A coloured window in the chest of a toy robot should sparkle and hide the circuit board behind it. Datum: x = 0 on the middle line, y up from the floor, z forward from the seam between the body's front and rear shells.

- The opening is symmetric, with corners at (0, 50.4), (10, 50.6), (18.2, 51.4), (23.2, 56.6), (26.5, 62.2), (23, 70.2), (18, 77.4) and (0, 78). These hold at z = 12; from there its sides open forward by 0.6° each, which adds about 0.2 mm a side at the wall.
- The chest wall is 1.6 mm thick and curved. On the middle line its face lies about 32.6 mm forward at y = 55 and 29.6 at y = 78.
- The outside must be flush with the chest.
- Two 2 mm pegs on the inside of the wall, at (0, 47.4) and (0, 81.2), are available to hold it. Their formed heads bear at z = 28.2 and z = 23.4.
- It must not come out or splinter when the toy falls 0.9 m.
- 200,000 a year.

Clear polycarbonate, tinted blue in the pellet, withstands the fall where acrylic could splinter. It is injection moulded, so the curved face, the fixing lugs and the light pattern come in one shot.

The window goes in from behind. Its pane follows the chest's curve and is 2.9 mm thick, so it fills the 1.6 mm wall and leaves about 1.3 mm for a flange behind it. The flange overlaps the opening by 1.6 mm all round, so the lens can't be pulled out forwards. The visible gap is about 0.4 mm a side, with the opening's draft counted.

Two lugs with 2.2 mm holes fit over the pegs, whose ends are then formed by heat. This needs no screws or glue that would show through.

Diamond-shaped dimples, 1 mm deep, cover the back. They break up the view of the board and scatter the light, and leave 1.9 mm of material. They stay 6 mm away from the pegs.

CAD program (FreeCAD, mm):

```python
"""Chest lens."""

import FreeCAD as App
import Part
from FreeCAD import Vector
from math import cos, hypot, pi, radians, sin, sqrt, tan

WALL = 1.6  # shells
DRAFT = 1.0
PIN_DRAFT = 0.6
GAP = 0.1  # between mouldings that lie in each other
BOSS = 4.6
LENS, LENS_FLANGE = 2.9, 1.6
FACET, FACET_DEPTH = 5.6, 1.0
PEG_D = 2
TORSO_TOP = 91.5
TORSO_RIM = [(40, 37.5), (46, 38.3), (55, 38.2), (64, 37.5), (72, 36.3), (78, 34.3), (84, 31.4), (88, 29.2), (TORSO_TOP, 26.6)]  # y, half width
CHEST_DEPTHS = [31.2, 32.2, 32.6, 32.3, 31.2, 29.6, 27, 24.6, 22]
BELLY_ROWS = [(29.8, 28.5, 26), (34.5, 34, 29.2)]  # y, half width, depth
CHEST_LENS = [(0, 50.4), (10, 50.6), (18.2, 51.4), (23.2, 56.6), (26.5, 62.2), (23, 70.2), (18, 77.4), (0, 78)]  # left half
CHEST_PEGS = [(0, 81.2, 23.4), (0, 47.4, 28.2)]  # x, y, back of the lug


def slope(angle):
    return tan(radians(angle))


def around(centre, radius, angle):
    return centre[0] + radius * cos(radians(angle)), centre[1] + radius * sin(radians(angle))


def symmetric(half):
    """The whole outline of a left half that starts and ends on the middle line."""
    return [*half, *((-x, y) for x, y in half[-2:0:-1])]


def inset(points, by):
    """An anticlockwise polygon with each side moved inward."""
    sides = []
    for (x0, y0), (x1, y1) in zip(points, points[1:] + points[:1]):
        length = hypot(x1 - x0, y1 - y0)
        a, b = (y0 - y1) / length, (x1 - x0) / length
        sides.append((a, b, a * x0 + b * y0 + by))
    return [((c * e - b * f) / (a * e - b * d), (a * f - c * d) / (a * e - b * d)) for (a, b, c), (d, e, f) in zip(sides[-1:] + sides, sides)]


def rounded(points, radius, z=0):
    """The wire of a polygon with round corners at height z."""
    corners = [Vector(x, y, z) for x, y in points]
    arcs = []
    for k, here in enumerate(corners):
        back, on = corners[k - 1] - here, corners[(k + 1) % len(corners)] - here
        half = back.getAngle(on) / 2
        reach = min(radius / tan(half), 0.48 * back.Length, 0.48 * on.Length)
        back.normalize()
        on.normalize()
        inward = back + on
        inward.normalize()
        arcs.append((here + back * reach, here + inward * (reach * (1 - sin(half)) / cos(half)), here + on * reach))
    edges = []
    for (start, middle, end), after in zip(arcs, arcs[1:] + arcs[:1]):
        edges += [Part.Arc(start, middle, end).toShape(), Part.makeLine(end, after[0])]
    return Part.Wire(edges)


def prism(points, root, tip, draft, corner):
    """A polygon, given at the tip, that widens toward its root."""
    grow = abs(tip - root) * slope(draft)
    return Part.makeLoft([rounded(inset(points, -grow), corner + grow, root), rounded(points, corner, tip)], True, True)


def post(at, root, tip, d, draft):
    """A boss or a core pin along Z, d across at its tip."""
    base, way, length = Vector(*at, root), Vector(0, 0, tip - root), abs(tip - root)
    if draft:
        return Part.makeCone(d / 2 + length * slope(draft), d / 2, length, base, way)
    return Part.makeCylinder(d / 2, length, base, way)


def arch(middle, across, crown, fullness=2.0):
    """Half of a superellipse on the seam, leaning in by the draft."""
    lean = crown.Length * slope(2) / across.Length
    points = []
    for k in range(13):
        c, s = cos(k * pi / 12), sin(k * pi / 12)
        reach = (abs(c) ** fullness + abs(s) ** fullness) ** (-1 / fullness)
        points.append(middle + across * (c * reach * (1 - lean * s * reach)) + crown * (s * reach))
    curve = Part.BSplineCurve()
    curve.interpolate(Points=points, InitialTangent=crown - across * lean, FinalTangent=crown * -1 - across * lean)
    return Part.Wire([curve.toShape(), Part.makeLine(points[-1], points[0])])


def thinned(rows, t):
    """Rows of (place, size, size) inside a wall of t, which is measured square to the surface."""
    near = [(rows[max(k - 1, 0)], rows[min(k + 1, len(rows) - 1)]) for k in range(len(rows))]
    return [(row[0], *(row[i] - t * hypot(1, (b[i] - a[i]) / (b[0] - a[0])) for i in (1, 2))) for row, (a, b) in zip(rows, near)]


def under(skin, at):
    """Where a line along Z leaves a skin."""
    inside = Part.makeLine(Vector(*at, 10), Vector(*at, 50)).common(skin)
    point = max((v.Point for v in inside.Vertexes), key=lambda p: p.z)
    face = max(skin.Faces, key=lambda f: f.BoundBox.ZMax)
    return point, face.normalAt(*face.Surface.parameter(point))


def chest(t=0):
    rows = thinned([*BELLY_ROWS, *((y, w, d) for (y, w), d in zip(TORSO_RIM, CHEST_DEPTHS))], t)
    first, last = rows[0], rows[-1]
    rows[0] = (first[0] + t, first[1] + t * 1.2, first[2] + t * 0.75)
    rows[-1] = (last[0] - t, last[1] + t * 0.75, last[2] + t * 0.75)
    arches = [arch(Vector(0, y, 0), Vector(w, 0, 0), Vector(0, (60 - y) / 55, d), 2.8) for y, w, d in rows]
    return Part.makeLoft(arches, True, False, False, 8)


def window(outline, grow=0):
    return prism(inset(symmetric(outline), -grow), 42, 12, PIN_DRAFT, 0.6 + max(grow, 0))


def encloses(points, x, y):
    return sum((y0 > y) != (y1 > y) and x < x0 + (y - y0) * (x1 - x0) / (y1 - y0) for (x0, y0), (x1, y1) in zip(points, points[1:] + points[:1])) % 2


def facets(back, outline, clear_of):
    """Diamond dimples in the back of a lens."""
    field, middle, half = symmetric(outline), (outline[0][1] + outline[-1][1]) / 2, FACET / 2
    reach = (half - 0.25) / sqrt(2) * (FACET_DEPTH + 0.5) / FACET_DEPTH
    corners = [Vector(x * reach, y * reach, -0.5) for x, y in ((-1, -1), (1, -1), (1, 1), (-1, 1), (-1, -1))]
    dimple = Part.makeLoft([Part.makePolygon(corners), Part.Vertex(0, 0, FACET_DEPTH)], True, True)
    side = half / sqrt(2) - 0.1
    dimple = dimple.common(Part.makeBox(2 * side, 2 * side, 3, Vector(-side, -side, -1))).Solids[0]
    dimple = dimple.rotated(Vector(0, 0, 0), Vector(0, 0, 1), 45)
    spots = [(i * half, middle + j * half) for i in range(-12, 13) for j in range(-5, 6) if (i + j) % 2 == 0]
    spots = [(x, y) for x, y in spots if all(encloses(field, *around((x, y), half - 1, a)) for a in (0, 90, 180, 270))]
    dimples = []
    for at in spots:
        if all(hypot(at[0] - x, at[1] - y) > 6 for x, y in clear_of):
            point, normal = under(back, at)
            x_dir = Vector(normal.z, 0, -normal.x)
            turn = App.Rotation(x_dir, normal.cross(x_dir), normal, "ZXY")
            dimples.append(dimple.transformed(App.Placement(point, turn).toMatrix()))
    return dimples


def lens(skin, outline, pegs):
    """A pane flush with the skin, on a flange that lies behind the wall and has lugs for the stakes."""
    back = skin(LENS)
    flange = window(outline, LENS_FLANGE).common(skin(WALL + 0.03))
    pane = prism(inset(symmetric(outline), 2 * GAP), 12, 42, 0, 0.5).common(skin(0))
    pane = flange.fuse(pane).removeSplitter()
    pane = pane.cut(back)
    pane = pane.cut(facets(back, outline, [peg[:2] for peg in pegs]))
    lug_skin = skin(WALL + 0.06)
    pane = pane.fuse([post((x, y), 40, z, BOSS, DRAFT).common(lug_skin) for x, y, z in pegs])
    return pane.cut([post((x, y), 40, z, PEG_D + 2 * GAP, 0) for x, y, z in pegs])


result = lens(chest, CHEST_LENS, CHEST_PEGS)
Part.show(result)
```
